The moving half of a drone arm's hinge: it holds the arm tube and folds 90° down. Datum: fold axis; x outward, z up, mm.

- Fork on the hub: 17.2 wide, with a 3.96 pivot and a 9 mm friction washer at each side, 0.8 thick fitted.
- Level stop: the fork's end faces at x −3.5, beyond y ±8.6. Folded, two heels stop the underside at x −3.5.
- Lock pin: 4 mm, across, at x −15, z 20. A spring pushes it outward with about 5 N. It must take up play, must not be driven back by load, and must snap over when the arm is raised.
- Tube: 18 outside, 1 wall, axis at z 14.5, end at x −1.5, with a notch 2.05 wide and 3 deep in the top of that end; replaceable, and always at the same angle.
- Load: 19.3 N up or down at x 233.5.
- Three 3 mm wires pass through.
- 1,800 a year, outdoors.

Play at the lock is multiplied at the arm's tip, so the pin rests on a wedge instead of in a hole. The lugs' top edges rise 5° outward. They push square to their face, 13.2 mm from the fold axis, so a downward load puts 4500 / 13.2 = 340 N on the pin and pushes it back with only 30 N, less than friction holds. Rounded undersides push the pin aside as the arm comes up.

Upward load presses the barrel's end face on the fork: 4500 / 14.5 = 310 N over about 45 mm², or 7 MPa.

It is milled from 6061, with the pivot hole reamed. The barrel is 22 mm with an 18.05 mm bore, 28 mm deep. A keel below it deepens toward the pivot, and a 10 mm slit through keel and lugs passes the wires and lets two M2 screws draw the barrel onto the tube. A hole in the 2 mm floor takes a pressed dowel that sets the tube's angle. Seats in the flanks hold the washers.

The model, in CadQuery:

```python
"""Arm sleeve."""

from math import acos, atan2, cos, hypot, radians, sin, tan
import cadquery as cq

ARM_D = 18
ARM_WALL = 1
SOCKET_PLAY = 0.05
LEAD_IN, EDGE_BREAK = 0.5, 0.3
CLEAR = {2: 2.2, 2.5: 2.7, 3: 3.2}
SMALL_SCREW = 2
DOWEL_D = 2
DOWEL_PRESS = 0.02
PIVOT_D = 4
FRICTION_D = 9
FRICTION_GAP = 0.8
FRICTION_SEAT_R = FRICTION_D / 2 + 0.1
KNUCKLE_R = 3.5
STOP_X = -KNUCKLE_R
AXIS_Z = 14.5
CORNER_R = 3.2  # inside corners that a 6 mm cutter leaves
FORK_W = 17.2
HEEL_Z = -8.5
LOCK_X, LOCK_Z = -15, 20
LOCK_D = 4
SMALL_SINK_D = 4.2
SLEEVE_D, SLEEVE_L = 22, 30
SLEEVE_FLOOR = 2
SLEEVE_END = STOP_X + SLEEVE_L
KEEL_W, KEEL_SHOULDER_Z, KEEL_BLEND_R = 17, 4.5, 7
KEEL_FLAT_X, KEEL_END_Z = -HEEL_Z, 3
KNUCKLE_W = FORK_W - 2 * FRICTION_GAP
SLIT_W, SLIT_TOP = 10, 20  # also the way for the motor's leads
LUG_TIP_X, LUG_BOTTOM_Z, LUG_RAMP_R, LUG_TIP_R = -18.5, 6, 9, 0.5
LUG_WEDGE = 5  # self-locking: the arm's weight cannot push the lock pin back
LUG_HOLE, LUG_HOLE_D = (-10.5, 13), 5
KEEL_SCREWS, KEEL_SINK = [(10, 3.2), (17, 3.2)], 1
ROOT_DOWEL_Z = AXIS_Z + ARM_D / 2 - ARM_WALL


def wedge_z(x):
    """Height of the lugs' wedge face, on which the lock pin lies."""
    return LOCK_Z - LOCK_D / 2 / cos(radians(LUG_WEDGE)) + (x - LOCK_X) * tan(radians(LUG_WEDGE))


def fillet_corners(sketch, points, radius):
    for x, y in points:
        sketch.reset().vertices(cq.selectors.NearestToPointSelector((x, y, 0))).fillet(radius)
    return sketch.reset()


def sleeve_side():
    """The sleeve from the side: barrel, keel, knuckle, and the lug with its ramp and wedge."""
    top = AXIS_Z + SLEEVE_D / 2
    knuckle, ramp, tip = (STOP_X, -KNUCKLE_R), (LUG_TIP_X, LUG_BOTTOM_Z), (LUG_TIP_X, wedge_z(LUG_TIP_X))
    roots = (STOP_X, wedge_z(STOP_X)), (STOP_X, LUG_BOTTOM_Z)
    side = cq.Sketch().polygon([
        knuckle, (KEEL_FLAT_X, -KNUCKLE_R), (SLEEVE_END, KEEL_END_Z), (SLEEVE_END, top), (STOP_X, top),
        roots[0], tip, ramp, roots[1], knuckle,
    ])
    for points, radius in (([knuckle], KNUCKLE_R), ([ramp], LUG_RAMP_R), ([tip], LUG_TIP_R), (roots, CORNER_R)):
        fillet_corners(side, points, radius)
    return side


def sleeve_section():
    """The sleeve from its end: a barrel whose flanks run down into the keel."""
    radius, shoulder = SLEEVE_D / 2, (KEEL_W / 2, KEEL_SHOULDER_Z - AXIS_Z)
    angle = atan2(shoulder[1], shoulder[0]) + acos(radius / hypot(*shoulder))
    flank = (radius * cos(angle), AXIS_Z + radius * sin(angle))
    section = (
        cq.Sketch()
        .segment((-KEEL_W / 2, -KNUCKLE_R), (KEEL_W / 2, -KNUCKLE_R))
        .segment((KEEL_W / 2, KEEL_SHOULDER_Z))
        .segment(flank)
        .arc(flank, (0, AXIS_Z + radius), (-flank[0], flank[1]))
        .segment((-KEEL_W / 2, KEEL_SHOULDER_Z))
        .close()
        .assemble()
    )
    return fillet_corners(section, [(KEEL_W / 2, KEEL_SHOULDER_Z), (-KEEL_W / 2, KEEL_SHOULDER_Z)], KEEL_BLEND_R)


length, bore = SLEEVE_END - LUG_TIP_X, (ARM_D + SOCKET_PLAY) / 2

side = (
    sleeve_side()
    .push([(0, 0)]).circle(PIVOT_D / 2, mode="s").reset()
    .push([LUG_HOLE]).circle(LUG_HOLE_D / 2, mode="s").reset()
)
section = cq.Workplane("YZ", origin=(LUG_TIP_X, 0, 0)).placeSketch(sleeve_section()).extrude(length)
sleeve = cq.Workplane("XZ").placeSketch(side).extrude(SLEEVE_D, both=True).intersect(section)

lug_sides = (
    cq.Workplane("XY", origin=(STOP_X - length / 2, 0, AXIS_Z))
    .pushPoints([(0, -KEEL_W), (0, KEEL_W)])
    .box(length, KEEL_W, SLEEVE_D)
)
seat = cq.Workplane("XZ", origin=(0, -KNUCKLE_W / 2, 0)).circle(FRICTION_SEAT_R).extrude(KEEL_W)
sleeve = sleeve.cut(lug_sides).cut(seat).cut(seat.mirror("XZ"))
sleeve = (
    sleeve.edges("%CIRCLE")
    .filter(lambda e: abs(e.radius() - PIVOT_D / 2) < 0.01)
    .chamfer(EDGE_BREAK)
)

sleeve = (
    sleeve.copyWorkplane(cq.Workplane("YZ", origin=(SLEEVE_END, 0, AXIS_Z)))
    .cskHole(2 * bore, 2 * (bore + LEAD_IN), 90, SLEEVE_L - SLEEVE_FLOOR)
)
slit = (
    cq.Workplane("XY", origin=(LUG_TIP_X, 0, -KNUCKLE_R))
    .box(length, SLIT_W, SLIT_TOP + KNUCKLE_R, centered=(False, True, False))
)
sleeve = sleeve.cut(slit)

sleeve = (
    sleeve.copyWorkplane(cq.Workplane("XZ", origin=(0, -SLEEVE_D / 2, 0)))
    .pushPoints(KEEL_SCREWS)
    .cboreHole(CLEAR[SMALL_SCREW], SMALL_SINK_D, (SLEEVE_D - KEEL_W) / 2 + KEEL_SINK, SLEEVE_D / 2)
    .pushPoints(KEEL_SCREWS)
    .hole(SMALL_SCREW, SLEEVE_D)
)
root_dowel = (
    cq.Workplane("YZ", origin=(STOP_X, 0, ROOT_DOWEL_Z))
    .circle((DOWEL_D - DOWEL_PRESS) / 2)
    .extrude(SLEEVE_FLOOR)
)

result = sleeve.cut(root_dowel)
```
